A frame with lamps, a scanner and a camera sticks out behind a mine rover. On each side it hangs on two horizontal bars, one 200 mm above the other. Each bar is 255 mm long and held to the drive box's wall by a single M5 screw in its end. Left alone, each bar pries at its own screw.

Design the piece that makes the two bars of one side work together. The bars are 20 mm square, their outer faces are flush, and a groove along the middle of each takes M5 sliding nuts anywhere. The whole frame weighs about 5 kg, centred 200 mm from the wall; reckon with 3 g in jolts.

A wheel guard begins 9 mm outside the bars, with its underside 20 mm above the upper bar's centreline, and the tyre's inner face is 74 mm out from the bars. Mud and stones get thrown at it. Two a year, one for each side.

The jolt's moment is 5 × 9.81 × 3 × 0.2 = 29 N·m, or 15 a side. If each bar takes half of that alone, its screw works on a lever of about 10 mm and sees some 740 N. Tied into one beam 200 mm deep, the pull drops to 15 / 0.2 = 75 N.

A flat plate on the outer faces does this. It is 5052 sheet, 3.04 mm thick and 240 x 220 mm, laser-cut, tumbled to break its edges and powder coated. Four M5 screws sit as far apart as the bars sensibly allow: 210 mm along them and 200 mm between them.

The middle does little, so a window of 140 x 120 mm is cut out. That leaves bands 50 mm wide, and corners of 30 mm radius keep the frame stiff where it would rack. The plate rises 10 mm above the upper bar's centreline, which keeps it 10 mm below the guard. Being flat and symmetrical, it fits either side.

The model, in CadQuery:

```python
"""Rear brace. Joins the rear frame's two levels into one deep beam, so that the screws in the box's wall only pull and shear; x runs to the rear from the rover's middle, with the outer face of the box's wall at 385, and y runs up from the ground"""

import cadquery as cq

SHEET = 3.04
CLEAR = {2.5: 2.9, 3: 3.4, 4: 4.5, 5: 5.5, 6: 6.6, 8: 9, 10: 11}
CAGE_Z0 = 230
REAR_Z = (CAGE_Z0, 430)
BRACE_Y = (410, 620)


def block(x0, x1, y0, y1, z0, z1, r):
    return (
        cq.Workplane("XY", origin=((x0 + x1) / 2, (y0 + y1) / 2, z0))
        .rect(x1 - x0, y1 - y0)
        .extrude(z1 - z0)
        .edges("|Z")
        .fillet(r)
    )


BRACE_SCREWS = [(y, z) for y in BRACE_Y for z in REAR_Z]

(y0, y1), (z0, z1) = BRACE_Y, REAR_Z
brace = (
    block(y0 - 15, y1 + 15, z0 - 10, z1 + 10, 0, SHEET, 8)
    .cut(block(y0 + 35, y1 - 35, z0 + 40, z1 - 40, 0, SHEET, 30))
    .cut(cq.Workplane("XY").pushPoints(BRACE_SCREWS).circle(CLEAR[5] / 2).extrude(SHEET))
)

result = brace
```
